Closing part of a spring-loaded check valve for water at 155 bar.

- It closes on a flat steel face with an 11 mm hole; the face ends at 14.5 mm diameter. This face is the datum.
- A plastic cage guides it in a bore of 14.8 mm and stops it with ledges 3.7 mm above the datum. It must be able to lift at least 2 mm.
- A coil spring, 9.8 mm inside and 11 mm outside, presses on it with 1.3 N and needs centring.
- When closed it holds 15.5 MPa from the spring's side. It opens and closes 950 times a minute.
- The water may be 71 °C.

The pump has six of these valves and sells 6,000 a year, so plan for 36,000 pieces. Low mass helps it to close in time.

A stamping is a light and cheap way to make a disc. This one is blanked from 1.2 mm sheet of 304 stainless, domed, and ground flat on its sealing face. It is 14.4 mm across, which leaves 0.2 mm to the cage all round, and its thickness leaves 2.5 mm of lift.

Pressure over the 11 mm hole is the hard part. A flat disc that is free at its edge would see about 1.24 × 15.5 × (5.5 / 1.2)² = 400 MPa, more than soft 304 stands. So the middle is pressed up by 1.4 mm toward the pressure and works partly as an arch. How much that relieves the disc has to be tested under pulsing pressure.

The dome also sits inside the spring and centres it. The rim stays flat, and closes on a land 1.7 mm wide.

The part in FreeCAD (millimetres):

```python
"""Valve."""

import math
import FreeCAD as App
import Part
from FreeCAD import Vector

VALVE_D = 14.4
VALVE_T = 1.2


def line(xa, za, xb, zb):
    return Part.LineSegment(Vector(xa, 0, za), Vector(xb, 0, zb)).toShape()


def make_valve():
    z = VALVE_T / 2
    radius = 2
    inner, outer = radius - VALVE_T / 2, radius + VALVE_T / 2

    # slope of the cone and the centres of its two bends
    angle = math.atan2(1.4, 4.4 - 2.2)
    s, c = math.sin(angle), math.cos(angle)
    setback = radius * math.tan(angle / 2)
    x1, z1 = 2.2 - setback, z + 1.4 - radius
    x2, z2 = 4.4 + setback, z + radius

    def bend(x, z, r):
        # from the flat to the cone; a negative r bends below the centre
        points = [
            Vector(x + r * math.sin(a), 0, z + r * math.cos(a))
            for a in (0, angle / 2, angle)
        ]
        return Part.Arc(*points).toShape()

    profile = Part.Wire([
        # underside, from the axis to the rim
        line(0, z1 + inner, x1, z1 + inner),
        bend(x1, z1, inner),
        line(x1 + inner * s, z1 + inner * c, x2 - outer * s, z2 - outer * c),
        bend(x2, z2, -outer),
        line(x2, z2 - outer, VALVE_D / 2, z2 - outer),
        line(VALVE_D / 2, z2 - outer, VALVE_D / 2, z2 - inner),
        # top side, back to the axis
        line(VALVE_D / 2, z2 - inner, x2, z2 - inner),
        bend(x2, z2, -inner),
        line(x2 - inner * s, z2 - inner * c, x1 + outer * s, z1 + outer * c),
        bend(x1, z1, outer),
        line(x1, z1 + outer, 0, z1 + outer),
        line(0, z1 + outer, 0, z1 + inner),
    ])
    return Part.Face(profile).revolve(Vector(0, 0, 0), Vector(0, 0, 1), 360)


result = make_valve()
Part.show(result)
```
